Three small guided air cylinders work beside the wheel of a bottling machine. Each needs a support that brings it to working height above the worktop.

- Seat for the cylinder: 194 mm above the worktop, which is the datum.
- Cylinder: 44 mm wide, held by two M5 screws from above, 11 mm either side of the stand's axis and square to the stroke.
- Worktop: one M8 screw comes up on the axis, reaching 16.5 mm above the surface. Two 4 mm pins stand 9 mm proud, 12 mm either side of the axis and in line with the stroke. Every foot is bedded on the worktop in neutral silicone.
- Load: 100 N along the stroke, 12 mm above the seat, reversing at every cycle.
- Wiped with disinfectant; no dirt traps.
- 120 a year.

A round bar has no corners to hold dirt and needs only its ends machined. The 1 mm chamfer at its foot would leave a groove on the worktop, so the silicone must fill it all round. The chamfer at the top leaves the same groove under the overhanging cylinder, so that needs a bead of silicone too, run round once the cylinder is screwed down. I use 35 mm bright 304, faced to 194 mm. It fits under the 44 mm cylinder and has room for the M5 threads at 11 mm and the pin holes at 12 mm.

The cylinder's push bends it like a post: 100 x 194³ / (3 x 193,000 x 73,700) = 0.02 mm at the top. That is well below the play of the pieces it moves.

At the foot the moment is 100 x 0.206 = 21 N m, which one M8 screw holds down easily across that width. One screw can't stop the stand from turning, so the two 4 mm holes are reamed for the pins, 11 mm deep. The pins also bring the stand back to the same place if it is ever taken off; it then needs fresh silicone. The M8 thread is 18 mm deep.

The model, in FreeCAD:

```python
"""Cylinder stand."""

import FreeCAD as App
import Part
from FreeCAD import Vector

PITCH = {3: 0.5, 4: 0.7, 5: 0.8, 6: 1, 8: 1.25, 10: 1.5, 12: 1.75, 16: 2}
TOP = 680
CYLINDER_Z = 874
CYLINDER_BOLT = 11
PEG_D, PEG_R = 4, 12  # two dowels locate each stand on the worktop
Z = Vector(0, 0, 1)


def holes(part, d, points, way, depth):
    """A hole at a thread's major diameter is tapped."""
    return part.cut([Part.makeCylinder(d / 2, depth, Vector(*p), way) for p in points])


def tapped(part, d, points, way, depth):
    """Blind threads, drilled three pitches deeper."""
    part = holes(part, d, points, way, depth)
    return holes(part, round(d - PITCH[d] + 0.001, 1), points, way, depth + 3 * PITCH[d])


d = 35
top = CYLINDER_Z
pitch = CYLINDER_BOLT

part = Part.makeCylinder(d / 2, top - TOP)
part = part.makeChamfer(1, [e for e in part.Edges if isinstance(e.Curve, Part.Circle)])
part = tapped(part, 8, [(0, 0, 0)], Z, 18)
part = holes(part, PEG_D, [(s * PEG_R, 0, 0) for s in (-1, 1)], Z, 11)
part = tapped(part, 5, [(0, s * pitch, top - TOP) for s in (-1, 1)], -Z, 12)

result = part
Part.show(result)
```
